A vertical thruster blows through a duct across a round, flooded hull section. The duct's middle section exists. Its two ends, top and bottom, are to be one common piece. Datum: where duct and hull axes cross; h outward along the duct, f forward.
- Middle section: ends at h 29, bore 114, outside 122, with a pad 68 wide that reaches f 65.
- A flat frame stands at f 65. M4 screws come through it at h 70, 27 either side of the middle, and reach 6 mm past it.
- Hull skin: 230 outside, 224 inside, with an opening 124 across outside, narrowing to 120.8 inside at its sides. It must lift off past the duct, which may not rise above the hull's crown at h 115.
- At one end, propeller tips turn at radius 55.5 between h 46 and 66.
- Thrust 32 N. Sea water, sun at the outer edge.
- 80 a year.

Both ends can share one piece because the bore, pad and screws are symmetrical about the middle plane. At 80 a year it is printed in ASA, which stands sun and salt water.

It prints upright on its joint face, the one that is glued to the middle section. Wall and pad rise straight from there, and the lip is thinner than the wall below it, so only the two screw holes overhang. The 114 bore continues the duct and leaves the blade tips 1.5 mm.

The wall is 4 mm thick up to h 88. Above that a 3 mm lip, 120 across, passes the skin's opening with 2 mm to spare fore and aft, and 0.4 mm at the sides. It ends square at h 108: 10 mm proud of the skin at the duct's sides, and 7 mm below the crown. The pad, 68 wide, gives two 5 mm holes, 9.5 deep, the plastic they need for heat-set inserts.

The part in CadQuery (millimetres):

```python
"""Tunnel mouth."""

import cadquery as cq

FRAME_FACE = 234
FRAME_T = 28
TUNNEL_STATION = 327
TUNNEL_R = 57
LINER_R = 61
LIP_R, LIP_ROOT, LIP_TOP = 60, 88, 108  # the duct ends square, proud of the covers at its sides
LINER_SCREWS = [(x, y) for x in (-27, 27) for y in (-70, 70)]
LIFT_FACE, STRUT_HALF = 22, 13  # height of the vertical pod's open end, and half the chord of its struts
LIFT_POD = dict(d=52, seam=-78, stack=(-90, -60), rotor=22, lead=-38, hollow=-124)
LIFT_LEAD_Y = LIFT_FACE + LIFT_POD["lead"]
SPIDER_HALF, LINER_PAD = STRUT_HALF - LIFT_LEAD_Y, FRAME_FACE + FRAME_T - TUNNEL_STATION


def tunnel_wall(z0, z1):
    """A length of the tunnel, with a pad for the head frame. Z is the tunnel's axis; X points aft."""
    pad = cq.Workplane("XY", origin=(LINER_PAD, 0, z0)).box(25, 68, z1 - z0, centered=(False, True, False))
    bore = cq.Workplane("XY", origin=(0, 0, z0)).circle(TUNNEL_R).extrude(z1 - z0)
    return cq.Workplane("XY", origin=(0, 0, z0)).circle(LINER_R).extrude(z1 - z0).union(pad).cut(bore)


lip = (
    cq.Workplane("XY", origin=(0, 0, LIP_ROOT))
    .circle(LIP_R)
    .circle(TUNNEL_R)
    .extrude(LIP_TOP - LIP_ROOT)
    .faces(">Z")
    .edges(cq.selectors.RadiusNthSelector(-1))
    .fillet(0.8)
    .faces(">Z")
    .edges(cq.selectors.RadiusNthSelector(0))
    .fillet(1.5)
)

# for heat-set inserts
inserts = cq.Workplane("YZ", origin=(LINER_PAD, 0, 0)).pushPoints(LINER_SCREWS).circle(5 / 2).extrude(9.5)

result = tunnel_wall(SPIDER_HALF, LIP_ROOT).union(lip).cut(inserts)
```
